Job: the pin at the lower end of a grapple's link, 600 a year. The link swings on it under a pull of up to 40 kN.

Along the pin, from the lug's inner face: lug 0 to 8 mm, link boss 8.5 to 38.5, tine 39 to 49. Lug and tine have 35 mm reamed holes; the boss holds a bronze bush of 35 mm bore and 30 mm length. As the jaws shut, the frame's side plate passes over the pin's inner end at −8.5 mm, so the pin may not reach it. With the jaws open, that end is free. The pin goes in from the tine's side.

Two M8 tapped holes in the lug's inner face, 36 mm from the pin's axis and 11 mm to each side, are there to secure it. The side plate never passes over them: its edge stays 5 mm clear of M8 socket heads, which may thus stand beyond −8.5 mm. The pin must neither turn nor walk, and has to come out with hand tools. The boss has no room for a grease nipple, yet the bush needs daily grease. Nipples are M8 x 1 and stand 10 mm high.

The bush sets the size: 40,000 N / (35 × 30 mm²) = 38 MPa. Bending is mild, 250 Nm over the fork or about 60 MPa. The pin is 42CrMo4, turned, induction hardened for wear and then ground to 34.92 mm.

To hold it, a slot 3.2 mm wide is cut against the lug's inner face, with its flat floor 12.5 mm from the axis. A 3 mm keeper plate on the two M8 holes lies in it, so the pin can neither turn nor walk.

Grease comes through the pin. The nipple sits in a recess 18 mm wide and 11 mm deep in the inner end, so it is 1 mm below the surface. A bore leads to a 4 mm outlet at the middle of the bush.

The inner end stops at −5.7 mm, 2.8 mm short of the side plate. The outer end stands 7 mm proud of the tine.

CAD program (CadQuery, mm):

```python
"""Link pin. It passes tine, link and lug; z is from the middle of the grab, and the lug's inner face is at z = 71.5. Its nipple lies sunk in the inner end."""

import cadquery as cq

TINE_T = 10
WIDE_PITCH = 77
WIDE_OUT = 1.5 * WIDE_PITCH + TINE_T / 2
LUG_T = 8
PIN_HOLE = 35
PIN_PLAY = 0.08
LEAD_IN = 0.5
PIN_D = PIN_HOLE - PIN_PLAY
BUSH_L = 30
END_FLOAT = 0.5                             # at each greased thrust face
BOSS_OUT = WIDE_OUT - TINE_T - END_FLOAT
NIPPLE_THREAD, NIPPLE_PITCH, NIPPLE_L = 8, 1, 5         # DIN 71412 A
GUARD_BORE = 18
GUARD_H = 11
LOWER_BOSS_MID = BOSS_OUT - BUSH_L / 2
LUG_IN = BOSS_OUT - BUSH_L - END_FLOAT - LUG_T
LINK_PIN_PROUD = 7
KEEPER_T = 3
KEEPER_PLAY = 0.2
SLOT_FLOOR, SLOT_LAND = 12.5, 2.5           # its slot in the link pin
LINK_PIN_IN = LUG_IN - KEEPER_T - KEEPER_PLAY - SLOT_LAND
GREASE_HOLE, GREASE_WAY_L = 4, 32           # in the link pin


def half_section(points):
    """What is revolved about z, from points (diameter, z)."""
    return cq.Workplane("XZ").polyline([(d / 2, z) for d, z in points]).close()


end, seat, core = WIDE_OUT + LINK_PIN_PROUD, LINK_PIN_IN + GUARD_H, NIPPLE_THREAD - NIPPLE_PITCH
tapped, drilled = seat + NIPPLE_L + 2 * NIPPLE_PITCH, LINK_PIN_IN + GREASE_WAY_L

bolt = half_section([(0, LINK_PIN_IN), (PIN_D - 4 * LEAD_IN, LINK_PIN_IN), (PIN_D, LINK_PIN_IN + 2 * LEAD_IN),
                     (PIN_D, end - LEAD_IN), (PIN_D - 2 * LEAD_IN, end), (0, end)]).revolve(360, (0, 0, 0), (0, 1, 0))
bore = half_section([(0, LINK_PIN_IN), (GUARD_BORE, LINK_PIN_IN), (GUARD_BORE, seat), (NIPPLE_THREAD, seat), (NIPPLE_THREAD, tapped),
                     (core, tapped), (core, drilled), (0, drilled)]).revolve(360, (0, 0, 0), (0, 1, 0))
grease_hole = cq.Workplane("XZ").center(0, LOWER_BOSS_MID).circle(GREASE_HOLE / 2).extrude(-PIN_D)
slot = (
    cq.Workplane("XY")
    .box(PIN_D, PIN_D, KEEPER_T + KEEPER_PLAY, centered=(False, True, False))
    .translate((SLOT_FLOOR, 0, LUG_IN - KEEPER_T - KEEPER_PLAY))
)

result = bolt.cut(bore).cut(grease_hole).cut(slot)
```
